A pool robot drives over floors and walls on two endless tracks, 40,000 a year in all. Please design the track.

It runs round three equal wheels. From the front axle, the rear one is 255 mm back at the same height, and the top one 166.5 back and 45 up. The axles are fixed, with no adjustment. Each wheel is 81 mm across and has 30 grooves, 4.2 deep, 6.3 wide at the rim and 4.1 at the bottom. Sideways there are 20.8 mm between the wheels' flanges and a cover that stands inside the loop. The full width may be 26 mm.

A wheel drives with 2 N m, and 5 N m at peak. The rear wheel takes most of it. The track must grip wet tile and liner with only a few newtons pressing it on. Pool water to 36 °C, sun.

With fixed axles the track must be its own spring, so it is moulded in TPU as a closed loop, without a joint. The grade is a polyether of Shore A 95, which bears pool water. It is made slightly short: the wheels push it out by 1.4 mm all round, which stretches it by 2π × 1.4 / 780 = 1.1 percent. That gives an estimated 33 N of tension. Creep will take some of it, and that is the price of having no tensioner.

The band is 3 mm thick and 26 wide. At peak torque it pulls 5 / 0.0405 = 123 N, or 123 / 78 = 1.6 MPa. The band bears that, but it is far more than the 33 N of tension. Driving forward, the lower run would stretch by 1.1 × 123 / 33 = 4.1 percent, or 10.5 mm, while the wheels take up only 2π × 1.4 = 8.8 mm, so the upper runs go slack. Only a jam pulls so hard, as the floor gives just a few newtons of grip. Whether the teeth then stay in their grooves must be tried with the front wheel held fast, on a new track and on one that has crept.

Inside stand 90 teeth, 4 mm high, at the pitch of the wheels' grooves once stretched. They are 19.6 mm wide, so flange and cover guide them with 1.2 mm of play in all. Outside, a low rib 1 mm high lies over each tooth, for grip. The loop is moulded in its triangular shape, parted at its middle plane. Straight faces would drag in mould halves 13 mm deep, so band, teeth and ribs thin by half a degree a side from the middle plane to the edges, which is 0.1 mm in 13. The band is thus 3.1 mm thick in the middle and 2.9 at the edges. Its 3 mm, and the 1.4 mm that the wheels push it out, are means over its width, so the tension and the sums above hold.

The model, in CadQuery:

```python
"""Track. Drawn unstretched, in the shape that it has on its wheels, about its middle plane.
X runs to the rear and Y up, from the floor midway between the front and rear axles; Z runs across the track."""

from math import atan2, cos, degrees, dist, pi, radians, sin, tan
import cadquery as cq

TRACK_W = 26
WHEEL_R, TRACK_T, TREAD = 40.5, 3, 1
TRACK_TEETH = 90
TOOTH_H = 4
TOOTH_W = 19.6
DRAFT = 0.5  # from the middle plane, where the mould parts, to the edges
SWELL = TRACK_W / 4 * tan(radians(DRAFT))  # the band's faces stand out so far at the middle plane, and fall back as far at the edges
TRACK_STRETCH = 1.4  # the wheels push the track out so far, which stretches it by 1.1 percent, to about 33 N
BELT_R = WHEEL_R - TRACK_STRETCH
TRACK_R, PITCH_R = BELT_R + TRACK_T + TREAD, BELT_R + 1.25
AXLE_Z = TRACK_R + TRACK_STRETCH  # height over the floor: the robot stands on its tracks, pushed out by the wheels
FRONT_AXLE, REAR_AXLE, DRIVE_AXLE = (-127.5, AXLE_Z), (127.5, AXLE_Z), (39, AXLE_Z + 45)
AXLES = [FRONT_AXLE, REAR_AXLE, DRIVE_AXLE]


def polar(radius, angle, centre=(0, 0)):
    return centre[0] + radius * cos(radians(angle)), centre[1] + radius * sin(radians(angle))


RUNS = [(dist(a, b), degrees(atan2(b[1] - a[1], b[0] - a[0])) % 360 - 90) for a, b in zip(AXLES, AXLES[1:] + AXLES[:1])]  # length, outward normal
WRAPS = [(RUNS[k - 1][1], (RUNS[k][1] - RUNS[k - 1][1]) % 360) for k in range(3)]  # where the track meets each wheel, and how far it goes round
TRACK_PITCH = (sum(run[0] for run in RUNS) + 2 * pi * PITCH_R) / TRACK_TEETH


def along_track(length):
    """The point on the triangle of the axles, and the outward angle, so far along the pitch line."""
    for axle, (start, wrap), (run, normal) in zip(AXLES, WRAPS, RUNS):
        if length <= radians(wrap) * PITCH_R:
            return axle, start + degrees(length / PITCH_R)
        length -= radians(wrap) * PITCH_R
        if length <= run:
            return polar(length, normal + 90, axle), normal
        length -= run


TOOTH_PLACES = [along_track((k + 0.5) * TRACK_PITCH) for k in range(TRACK_TEETH)]


def track_outline(workplane, radius):
    outline = workplane.moveTo(*polar(radius, WRAPS[0][0], AXLES[0]))
    for k, (axle, (start, wrap)) in enumerate(zip(AXLES, WRAPS)):
        outline = outline.threePointArc(polar(radius, start + wrap / 2, axle), polar(radius, start + wrap, axle))
        outline = outline.lineTo(*polar(radius, start + wrap, AXLES[(k + 1) % 3]))
    return outline.close()


def track_loft(middle_radius, edge_radius):
    """Half of a body in the track's shape, from the middle plane to the edge."""
    middle = track_outline(cq.Workplane("XY"), middle_radius)
    return track_outline(middle.workplane(offset=TRACK_W / 2), edge_radius).loft(ruled=True)


places = [cq.Location((x, y, 0), (0, 0, 1), angle) for (x, y), angle in TOOTH_PLACES]


def at_places(body):
    return cq.Workplane("XY").pushPoints(places).eachpoint(lambda place: body.val().moved(place))


rib = (
    cq.Workplane("XY", origin=(TRACK_R - TREAD + SWELL, 0, 0))
    .polyline([(-0.3, -1.5), (TREAD, -0.8), (TREAD, 0.8), (-0.3, 1.5)])
    .close()
    .extrude(TRACK_W / 2, taper=DRAFT)
)
tooth = (
    cq.Workplane("XY", origin=(BELT_R - SWELL, 0, 0))
    .polyline([(0.5, -2.7), (0.5, 2.7), (-TOOTH_H, 1.45), (-TOOTH_H, -1.45)])
    .close()
    .extrude(TOOTH_W / 2, taper=DRAFT)
)

# one half, then its mirror image
result = (
    track_loft(TRACK_R - TREAD + SWELL, TRACK_R - TREAD - SWELL)
    .union(at_places(rib))
    .cut(track_loft(BELT_R - SWELL, BELT_R + SWELL))
    .union(at_places(tooth))
    .mirror("XY", union=True)
)
```
